The forks of a pallet stacker for explosive atmospheres hang on structural steel ribs that pass 22 mm above the floor. If a rib grounds on a sill, it must not strike a spark. This part protects its underside.

- Rib: 25 mm wide. Its underside runs through these points, as distance from the fork's front face and height above the floor: (−146, 80), (−106, 22), (+960, 30), (+1,036, 49). The two middle corners are rounded to 4 mm.
- At least 19 mm of floor clearance must remain.
- Load: occasional scraping under the truck's weight, no steady force.
- EN 1755 applies: no bare carbon steel where the load handler can strike.
- 400 a year.

The part is a wearing skin, so the rib carries all the force and the skin only has to stay whole and closed. Stainless 304 is the usual answer to EN 1755 here. It also welds to the rib.

A thickness of 2 mm leaves 20 mm under the heel. A laser-cut strip as wide as the rib, 25 mm, leaves no edge standing out to catch. It has two bends: about 56° at the heel and 14° where the sole rises to the nose. Their inside radius of 4 matches the rib's corners, so the strip lies flat against the steel. It runs the whole way from the back of the heel to the nose, because a sill can be met from either direction and an open end under the fork would peel.

CAD program (CadQuery, mm):

```python
"""Rib shoe, seen from the side: x runs toward the nose, with the fork's front face at x = 634, y is the height above the floor, and z the width."""

import cadquery as cq

GROUND_CLEAR = 30
FORK_FACE = 634
FORK_L = 1150
FORK_TOP = 95
FORK_T = 6
CLAD_T = 2
RIB_T = 25
TIP_L = 110
TIP_DROOP = 5
NOSE_H = 40
BLADE_L = FORK_L - TIP_L
RIB_Y = 488
HEEL_LOW = 22
UP = (0, 0, 1)


def about(centre, points):
    return [(centre[0] + u, centre[1] + v) for u, v in points]


def inset(points, distance):
    """An open line of corners, moved to its left."""
    points = [cq.Vector(p) for p in points]
    normals = [cq.Vector(UP).cross(b - a).normalized() for a, b in zip(points, points[1:])]
    pairs = zip([normals[0], *normals], [*normals, normals[-1]])
    return [p + (m + n) * (distance / (1 + m.dot(n))) for p, (m, n) in zip(points, pairs)]


def bent(points, t, radius, width):
    """A bent plate: its outer corners, anticlockwise, its thickness, its inside radius and its width."""
    inner = inset(points, t)
    plate = cq.Workplane("XY").polyline([*points, *reversed(inner)]).close().extrude(width)
    for corners, r in ((points, radius + t), (inner, radius)):
        for p in corners[1:-1]:
            plate = plate.edges(cq.selectors.NearestToPointSelector((p.x, p.y, width / 2))).fillet(r)
    return plate


FORK_TIP = cq.Location((0, BLADE_L, FORK_TOP - FORK_T), (1, 0, 0), -TIP_DROOP)
CHIN = (FORK_TIP * cq.Location((0, 0, -NOSE_H))).toTuple()[0]
BLADE_END = [(BLADE_L - 80, GROUND_CLEAR), (CHIN[1], CHIN[2])]  # from the side: it rises to the nose
RIB_SOLE = [(RIB_Y, GROUND_CLEAR + 50), (RIB_Y + 40, HEEL_LOW), *about((FORK_FACE, 0), BLADE_END)]
SHOE_SOLE, SOLE_R = inset(RIB_SOLE, -CLAD_T), 2 * CLAD_T

# it lies under a rib, from behind the heel to the nose
result = bent(SHOE_SOLE, CLAD_T, SOLE_R, RIB_T)
```
